Two 6004 ball bearings carry a turning camera head on a fixed 20 mm shaft, and this part keeps their inner rings 16 mm apart while a lock nut clamps the stack with about 3 kN. The inner rings measure 27 mm outside; a second sleeve, also 16 mm long and bored to 37 mm, surrounds the space, keeps the outer rings apart and turns with them. It stands still in a closed, greased housing, and 40 are used a year.

The length and the squareness of the two faces are what count. If this sleeve is shorter than the outer one, the nut draws the inner rings together and part of its 3 kN goes through the balls; and a skewed ring makes the bearing run rough. I turn it from 6061 bar, 16 mm long, and both sleeves are faced to the same length within 0.02 mm.

The bore is 20.2 mm, so it slips over the shaft and the faces alone locate it. Outside it is 25 mm: 1 mm inside the edge of the 27 mm rings, so it can't touch the seals, and 6 mm clear of the turning sleeve. With 0.3 mm chamfers outside, each end face is a ring from 20.2 to 24.4 mm. The bore edge of the bearing's ring is rounded by up to 1 mm, so the two may touch only from 22 to 24.4 mm, or on 87 mm². The nut's 3 kN gives 34 MPa there, far below the alloy's 270 MPa, so steel isn't needed.

The model, in CadQuery:

```python
"""Inner spacer."""

import cadquery as cq

SPACER_L = 16


def barrel(d, z0, z1, edge=0.5):
    """Profile of a cylinder with chamfered ends; a negative edge gives a bore with lead-ins."""
    return [(d / 2 - edge, z0), (d / 2, z0 + abs(edge)), (d / 2, z1 - abs(edge)), (d / 2 - edge, z1)]


def lathe_piece(outside, inside):
    """A body of revolution about z from (radius, z) points, both listed from the bottom up."""
    return (
        cq.Workplane("XZ")
        .polyline([*outside, *inside[::-1]])
        .close()
        .revolve(360, (0, 0, 0), (0, 1, 0))
    )


INNER_SPACER_PROFILE = barrel(25, 0, SPACER_L, 0.3), [(10.1, 0), (10.1, SPACER_L)]

result = lathe_piece(*INNER_SPACER_PROFILE)
```
